- Two of these hold a gear movement's bridge parallel to its main plate, with 5.0 mm between their facing sides.
- Main plate: brass, 1.5 mm thick, with a 2.5 mm hole for each. This joint is permanent, and the far side should stay flush.
- Bridge: brass, 1.0 mm thick, with one 3.2 mm and one 3.3 mm hole, 22 mm apart. It must come off for repair and return to the same place, since it carries jewel bearings.
- An M2 x 5 pan-head screw comes through each bridge hole.
- The tips of a gear wheel pass 2.8 mm from the axis of one of them.
- Gear loads reach about 14 N for an instant. The screw's clamping is the main load.
- 16,000 a year.

Spacing comes from a turned length between two shoulders, 5.0 mm apart, so it needs no shims. The body is 4.5 mm in diameter and clears the passing wheel by 0.5 mm.

At the plate end a 2.53 mm spigot, 1.5 mm long, is pressed into the 2.5 mm hole and ends flush. At the bridge end a 3.17 mm pilot locates the bridge: closely in the 3.2 mm hole, and with room for pitch error in the 3.3 mm one. The pilot is 0.8 mm long, less than the bridge's thickness, so the screw clamps the bridge and not the pilot.

The M2 thread is 5.5 mm deep and stops short of the pressed spigot. Only the tap drill runs into it, by about 1 mm with its point, and leaves at least 0.46 mm of wall. Free-cutting brass turns and taps cleanly.

CAD program (CadQuery, mm):

```python
"""Pillar."""

import cadquery as cq

EDGE = 0.3
TURNED_PRESS = 0.03
PLAY = 0.03  # the pilot's clearance in the closer bridge hole
COARSE = {2: 0.4, 3: 0.5}
SCREW_D = 2
TAP_DEPTH = 5.5
PLATE_SEAT = 9.5
BRIDGE_FACE = 4.5
PLATE_T = 1.5
PILLAR_D = 4.5
PILLAR_L = PLATE_SEAT - BRIDGE_FACE
PILLAR_HOLE, PILOT_HOLES, PILOT_L = 2.5, (3.2, 3.3), 0.8  # the wider hole takes up the error of pitch


def drill_depth(thread, depth):
    return depth + 2 * COARSE[thread]


def drilled_hole(d, depth):
    """The room of a blind hole that goes down from z = 0."""
    return (
        cq.Workplane("XZ")
        .polyline([(0, 0), (d / 2, 0), (d / 2, -depth), (0, -depth - 0.3 * d)])
        .close()
        .revolve(360, (0, 0), (0, 1))
    )


def tapped_hole(thread, depth):
    room = drilled_hole(thread - COARSE[thread], drill_depth(thread, depth))
    return room.union(cq.Workplane("XY").circle(thread / 2).extrude(-depth))


pilot_d = PILOT_HOLES[0] - PLAY
pillar = (
    cq.Workplane("XY")
    .circle(PILLAR_D / 2)
    .extrude(PILLAR_L)
    .faces("<Z")
    .workplane()
    .circle(pilot_d / 2)
    .extrude(PILOT_L)
    .faces("<Z")
    .edges()
    .chamfer(EDGE)
    .faces(">Z")
    .workplane()
    .circle((PILLAR_HOLE + TURNED_PRESS) / 2)
    .extrude(PLATE_T)
    .faces(">Z")
    .edges()
    .chamfer(EDGE / 2)
)

screw_hole = tapped_hole(SCREW_D, TAP_DEPTH).rotate((0, 0, 0), (1, 0, 0), 180).translate((0, 0, -PILOT_L))

result = pillar.cut(screw_hole)
```
